- Joins an air cylinder's piston rod to the pin of a forked lever.
- Datum: end face of the rod, on its axis.
- Rod: Ø16, with an M10 thread 20 mm deep.
- Lock nut: M10, 5 mm high, bears on the rod's end.
- Lever pin: Ø12, across the axis, 80 mm beyond the datum. It runs in a bought bush, 12 x 14 x 15 mm long.
- Lever cheeks: 16.4 mm apart.
- Load: 1,870 N push, 1,750 N pull at 6 bar.
- Motion: the lever swings about 58° against the rod at each stroke, up to 1,000 times an hour.
- The length is set on the bench by turning the thread.
- Yearly need: 300, for oily workshop air.

Everything here lies on one axis except the pin hole, so I turn the piece from C45: stud, 15 mm shank and a ball of 24 mm diameter in one profile. The ball is then milled flat on two sides to 16 mm, which leaves 0.2 mm to each cheek, and reamed to 14 mm for the bush.

A ball needs no separate rounding of the eye and clears the lever at every angle. It leaves 5 mm of wall round the bush at mid-width, and 1.9 mm at the flats.

The stud enters the rod by 16 mm. Its thread continues 8 mm outside, enough for the 5 mm nut and some adjustment. A relief 7.6 mm in diameter ends the thread. It is the weakest section: 1,870 N on 45 mm² is 41 N/mm².

The bush carries 1,870 / (12 x 15) = 10 N/mm². Blackening is enough protection in oily air.

CAD program (CadQuery, mm):

```python
"""Rod eye. The piston rod ends at z = 0. The eye is screwed in to length on the bench and locked by a nut; the cylinder's spare stroke takes up any error."""

from math import radians, tan
import cadquery as cq

CENTRE_D = 3
RELIEF_W, RELIEF_DEPTH = 3, 1.2  # of threads with a pitch of 1.5
BUSH_WALL = 1
CLEVIS_D = 12
ROD_D = 16
ROD_THREAD = 10
EYE_L, EYE_R, EYE_W, EYE_STUD, EYE_SHOULDER = 80, 12, 16, 16, 11


def rod_eye_blank():
    r, stud, neck = ROD_D / 2 - 0.5, ROD_THREAD / 2, ROD_THREAD / 2 - RELIEF_DEPTH
    centre_depth = CENTRE_D / 2 / tan(radians(60 / 2))
    shank = (
        cq.Workplane("XZ")
        .polyline([
            (0, centre_depth - EYE_STUD), (CENTRE_D / 2, -EYE_STUD),
            (stud - 1, -EYE_STUD), (stud, 1 - EYE_STUD), (stud, EYE_SHOULDER - RELIEF_W), (neck, EYE_SHOULDER - RELIEF_W),
            (neck, EYE_SHOULDER), (r, EYE_SHOULDER), (r, EYE_L), (0, EYE_L),
        ])
        .close()
        .revolve(360, (0, 0, 0), (0, 1, 0))
    )
    head = (
        cq.Workplane("XY", origin=(0, 0, EYE_L))
        .sphere(EYE_R)
        .intersect(cq.Workplane("XY", origin=(0, 0, EYE_L)).box(EYE_W, 3 * EYE_R, 3 * EYE_R))
    )
    return shank.union(head)


bore = (
    cq.Workplane("YZ", origin=(-EYE_W / 2, 0, EYE_L))
    .circle(CLEVIS_D / 2 + BUSH_WALL)
    .extrude(EYE_W)
)

result = rod_eye_blank().cut(bore)
```
